Job: the outer side wall of a grapple jaw, two to a jaw, 1,200 a year. It carries the blade's force up to the jaw's cross tube.

Datum: the jaw's hinge axis, jaw open, x outward, z up.
- Cross tube: 69.85 mm across, centred at (72, 24). It ends against your inner face and is welded there.
- Blade edge: at (307, -358).
- Blade carrier: a 6.35 mm plate leaning 2 degrees inward, 25 to 145 mm above the edge. Its outer face starts 10.6 mm inside the edge. It runs across your part's outer edge and is welded to it.
- Two cross strips, 7.94 mm thick, enter the back edge 8 mm deep, at (288, -86) pointing outward at 2 degrees and at (246, 39) at 45 degrees.

If one jaw jams, its blade edge is pushed outward with 40 kN, and the two side walls share it. Stones and concrete scrape along the part. The inside must stay hollow to hold a load.

With 20 kN at the blade's edge, this is a bent beam that should grow deeper towards the tube. I make it 67 mm deep just above the carrier, 81 mm further up and 90 mm behind the lower notch. Bending stays near 500 MPa along that stretch and reaches about 620 MPa beside the tube.

That is too much for S355. Wear steel of 450 HB yields at about 1,200 MPa and also resists the scraping, so the plate is laser-cut from it, 7.94 mm thick, and welded warm.

The inner edge runs straight up from the toe and then round a hollow of 132 mm radius, which leaves room for the load. The back runs straight up from the carrier and then round a 140 mm radius to the tube. Round the tube the nose has a radius of 39 mm, 4 mm more than the tube, for the weld bead. That is too little for a plain fillet: 20 kN at 382 mm puts 7.6 kNm into the seam, and a 4 mm bead, 2.8 mm through its throat, would see about 350 MPa in shear where some 250 MPa is allowed. So I ask the tube's designer to bevel both its ends at 45 degrees through their full 6.35 mm wall, at the same length of tube. The jaw must not be welded before the tube has these bevels. Welded through to the side plate, its ends bring the shear down to about 190 MPa. The side plate needs no bevel of its own, and its 4 mm ledge takes the edge of the bead. The strips' notches are 8.3 mm wide, so they slip in with 0.4 mm of play.

The part in CadQuery (millimetres):

```python
"""Side plate, drawn flat with the hinge axis at the origin: x outward, y up (the brief's z), thickness along z."""

from math import asin, atan2, cos, degrees, dist, radians, sin
import cadquery as cq

T6 = 6.35
T8 = 7.94
T13 = 12.7


def polar(r, angle, centre=(0, 0)):
    return centre[0] + r * cos(radians(angle)), centre[1] + r * sin(radians(angle))


HINGE_Z = 358
TIP = (307, -HINGE_Z)  # the blade's edge, from the hinge
RIB_T = T8
TUBE = (72, 24)
LEAN = 2  # of the shell's back
BLADE_T = T13
BLADE_LAND = 3
CARRIER_T, CARRIER_FOOT, CARRIER_TOP = T6, 25, 145
CROWN_R, CROWN_V = 140, 303
NOSE_R, THROAT, TOE = 39, (73, -148, -132), (256, -302, 8)  # the nose suits a tube with bevelled ends, welded through
STRIP_T = T8
NOTCH = 8
SLOT_PLAY = 0.4
STRIP_ANGLE, STRIP_V = 45, 272


def back(u, v):
    """A point on the shell's leaning back: u outward from the carrier's face, v up from the blade's edge."""
    return polar(v, 90 + LEAN, polar(u - BLADE_T + BLADE_LAND, LEAN, TIP))


CROWN = back(-CROWN_R, CROWN_V)
STRIPS = [(polar(CROWN_R, STRIP_ANGLE, CROWN), STRIP_ANGLE), (back(0, STRIP_V), LEAN)]  # place and outward way


def belt(circles):
    """The outline that runs anticlockwise round (x, y, r): r > 0 a round corner, r < 0 a hollow one, 0 a sharp one."""
    pairs = list(zip(circles, circles[1:] + circles[:1]))
    ways = [degrees(atan2(b[1] - a[1], b[0] - a[0]) + asin((a[2] - b[2]) / dist(a[:2], b[:2]))) for a, b in pairs]
    first = circles[0]
    outline = cq.Workplane("XY").moveTo(*polar(first[2], ways[0] - 90, first))
    for (_, b), way, next_way in zip(pairs, ways, ways[1:] + ways[:1]):
        outline = outline.lineTo(*polar(b[2], way - 90, b))
        if b[2]:
            turn = (next_way - way) % 360 - 360 * (b[2] < 0)
            outline = outline.threePointArc(*[polar(b[2], way - 90 + share * turn, b) for share in (0.5, 1)])
    return outline.close()


def notch(place, angle):
    """Seat of a cross strip."""
    return (
        cq.Workplane("XY")
        .rect(2 * NOTCH, STRIP_T + SLOT_PLAY)
        .extrude(RIB_T)
        .rotate((0, 0, 0), (0, 0, 1), angle)
        .translate((*place, 0))
    )


foot = [(*back(u, v), 0) for u, v in ((-CARRIER_T, CARRIER_FOOT + 8), (-CARRIER_T, CARRIER_TOP), (0, CARRIER_TOP))]
plate = belt([(*TUBE, NOSE_R), THROAT, TOE, *foot, (*CROWN, CROWN_R)]).extrude(RIB_T)
for place, angle in STRIPS:
    plate = plate.cut(notch(place, angle))

result = plate
```
